Carries a servo motor's rotor, brake hub and resolver, and drives a pinion. Datum: mounting face; positive toward the pinion; mm.

- Pinion: 38 k6, 0 to 80, no keyway; M12 thread in the end
- Front bearing, bore 40: −12 to −30
- Rotor core, bore 42.05, with a 7.9 wide inner key whose tip is 18.2 from the axis: −37 to −117; a ring behind it to −127
- Brake hub, bore 35, key 10 x 8 x 28: −133 to −178.5
- Rear bearing, bore 30, which locates the shaft between 0.5 shims: −179 to −195
- Resolver rotor, bore 17: −200 to −225, held by an M6 screw
- 2,000 N across the shaft at +40; 80 Nm peak; brake 41 Nm; no axial load from the pinion
- A wave spring pushes the front bearing's inner ring toward the pinion with 240 N; the fit alone holds it on its shoulder, so this seat is ground to the upper part of k6, 40.007 to 40.018
- 3000 rpm, 6,000 a year

Everything but the pinion and front bearing slides on from the rear, so diameters fall from a 48 mm collar: 42, 35, 30 and 17 mm behind it, 40 and 38 mm in front. The core stops against the collar.

The pinion bends the shaft most at the front bearing: 2000 N × 61 mm = 122 Nm. On the 39.5 mm relief that is at most 20 MPa, and 80 Nm twists the 37.5 mm relief at the shaft end with 8 MPa. C45 is ample, so no alloy steel is needed.

The shaft is turned from bar, then ground between its own centres, so that all seats run true to each other. Each shoulder has a relief 2 mm wide for the wheel.

The core's keyway, 8 wide and 3 deep, is open to the rear so the sheets slide on. A closed keyway takes the brake's key. A 28.6 mm circlip groove at −195.5 holds the rear bearing.

The part in build123d (millimetres):

```python
"""Shaft."""

from math import radians, tan
from build123d import *

Z_TIP = 80
Z_STACK_FRONT = -37
LEAD_IN = 0.5
FRONT_BEARING = (40, 80, 18)
Z_FRONT_BEARING = -12
Z_FRONT_BEARING_BACK = Z_FRONT_BEARING - FRONT_BEARING[2]
REAR_BEARING = (30, 62, 16)
Z_REAR_BEARING = -179
Z_REAR_BEARING_BACK = Z_REAR_BEARING - REAR_BEARING[2]
SHIM_T = 0.5
Z_HUB_NOSE, Z_SHAFT_GROOVE = Z_REAR_BEARING + SHIM_T, Z_REAR_BEARING_BACK - SHIM_T
SHAFT_GROOVE_D = 28.6
SHAFT_GROOVE_W = 1.6
Z_BRAKE_FRONT = -133
BRAKE_KEY, Z_BRAKE_KEY, BRAKE_KEYWAY_DEPTH = (10, 8, 28), -153, 5  # DIN 6885 A
RESOLVER_L = 25
Z_RESOLVER = -200
Z_RESOLVER_BACK = Z_RESOLVER - RESOLVER_L
SHAFT_END_D, SHAFT_CHAMFER, JOURNAL_CHAMFER = 38, 1.5, 0.3
CENTRE_THREAD, CENTRE_THREAD_DEPTH, CENTRE_DRILL_DEPTH, CENTRE_MOUTH_D = 12, 28, 36, 18
COLLAR_D, CORE_SEAT_D, BRAKE_SEAT_D, RESOLVER_SEAT_D = 48, 42, 35, 17
TIGHT, TIGHTER, SLIP = 0.012, 0.025, 0.02  # k6 and n6 seats stand so much over their size, an f6 seat so much under it
CORE_KEY_W, CORE_KEY_DEPTH = 8, 3
TAIL_THREAD, TAIL_THREAD_DEPTH, TAIL_DRILL_DEPTH, TAIL_MOUTH_D = 6, 16, 20, 9
Z_SHAFT_BACK = Z_RESOLVER_BACK + 0.5
RELIEF_W, RELIEF_CUT = 2, 0.25  # run-out of the grinding wheel at each shoulder
Z_REAR_SEAT = Z_HUB_NOSE + 0.5
SEATS = [(SHAFT_END_D + TIGHT, 0, Z_TIP), (FRONT_BEARING[0] + TIGHT, Z_FRONT_BEARING_BACK, 0), (CORE_SEAT_D, Z_STACK_FRONT, Z_BRAKE_FRONT),
         (BRAKE_SEAT_D + TIGHTER, Z_BRAKE_FRONT, Z_REAR_SEAT), (REAR_BEARING[0] + TIGHT, Z_REAR_SEAT, Z_RESOLVER), (RESOLVER_SEAT_D - SLIP, Z_RESOLVER, Z_SHAFT_BACK)]
END_PLATE_T = 2
Z_CORE_FRONT = Z_STACK_FRONT - END_PLATE_T


def level(z):
    return Plane.XY.offset(z)


def rounded(corners):
    """A face through corners (x, y, radius)."""
    with BuildSketch(mode=Mode.PRIVATE) as face:
        Polygon(*[c[:2] for c in corners], align=None)
        for x, y, r in corners:
            if r:
                fillet(face.vertices().sort_by_distance((x, y, 0))[0], r)
    return face.sketch


def spun(corners):
    """A solid of revolution about Z through corners (r, z) or (r, z, radius)."""
    return Solid.revolve(Plane.XZ * rounded([(*c, 0)[:3] for c in corners]).face(), 360, Axis.Z)


def tapped(d, pitch, thread_depth, drill_depth):
    """The room of a blind tapped hole that goes down from z = 0."""
    r = (d - pitch) / 2
    return spun([(0, 0), (d / 2, 0), (d / 2, -thread_depth), (r, -thread_depth), (r, -drill_depth), (0, -drill_depth - r / tan(radians(59)))])


def from_back(points, z):
    """Places whose -Z goes forward into a face at z."""
    return [Pos(x, y, z) * Rot(180, 0, 0) for x, y in points]


def seat_corners(seats, grinding=0):
    """(r, z) from an end of the shaft in to its collar; the seats carry that much grinding stock."""
    corners = []
    for d, shoulder, end in seats:
        r, inward, c = d / 2, 1 if shoulder > end else -1, {Z_TIP: SHAFT_CHAMFER, 0: JOURNAL_CHAMFER}.get(end, LEAD_IN)
        corners += [(r - c, end), (r + grinding, end + inward * (c + grinding)), (r + grinding, shoulder)]
    return corners + [(COLLAR_D / 2 - LEAD_IN, shoulder), (COLLAR_D / 2, shoulder + inward * LEAD_IN)]


def centre(mouth_d, bore_d):
    """The 60 degree cone of a centre hole, down from z = 0."""
    return spun([(0, 0), (mouth_d / 2, 0), (bore_d / 2, -(mouth_d - bore_d) / 2 / tan(radians(30))), (0, -(mouth_d - bore_d) / 2 / tan(radians(30)))])


with BuildPart() as shaft:
    add(spun([(0, Z_TIP), *seat_corners(SEATS[:2]), *seat_corners(SEATS[:1:-1])[::-1], (0, Z_SHAFT_BACK)]))
    for d, shoulder, end in SEATS:
        with BuildSketch(level(shoulder)):
            Circle(d / 2 + 1)
            Circle(d / 2 - RELIEF_CUT, mode=Mode.SUBTRACT)
        extrude(amount=RELIEF_W if end > shoulder else -RELIEF_W, mode=Mode.SUBTRACT)
    with BuildSketch(level(Z_SHAFT_GROOVE)):  # circlip groove
        Circle(REAR_BEARING[0] / 2 + 1)
        Circle(SHAFT_GROOVE_D / 2, mode=Mode.SUBTRACT)
    extrude(amount=-SHAFT_GROOVE_W, mode=Mode.SUBTRACT)
    with Locations((0, 0, Z_TIP)):
        add([tapped(CENTRE_THREAD, 1.8, CENTRE_THREAD_DEPTH, CENTRE_DRILL_DEPTH), centre(CENTRE_MOUTH_D, CENTRE_THREAD - 1)], mode=Mode.SUBTRACT)
    with Locations(*from_back([(0, 0)], Z_SHAFT_BACK)):
        add([tapped(TAIL_THREAD, 1, TAIL_THREAD_DEPTH, TAIL_DRILL_DEPTH), centre(TAIL_MOUTH_D, TAIL_THREAD - 0.5)], mode=Mode.SUBTRACT)
    with BuildSketch(Plane((0, CORE_SEAT_D / 2 - CORE_KEY_DEPTH, 0), x_dir=(0, 0, 1), z_dir=(0, 1, 0))):  # keyway of the core, open to the rear
        with Locations(((Z_CORE_FRONT + Z_BRAKE_FRONT) / 2, 0)):
            SlotCenterToCenter(Z_CORE_FRONT - Z_BRAKE_FRONT, CORE_KEY_W)
    extrude(amount=COLLAR_D / 2, mode=Mode.SUBTRACT)
    with BuildSketch(Plane((0, BRAKE_SEAT_D / 2 - BRAKE_KEYWAY_DEPTH, Z_BRAKE_KEY), x_dir=(0, 0, 1), z_dir=(0, 1, 0))):
        SlotOverall(BRAKE_KEY[2], BRAKE_KEY[0])
    extrude(amount=BRAKE_KEY[1], mode=Mode.SUBTRACT)

result = shaft.part
```
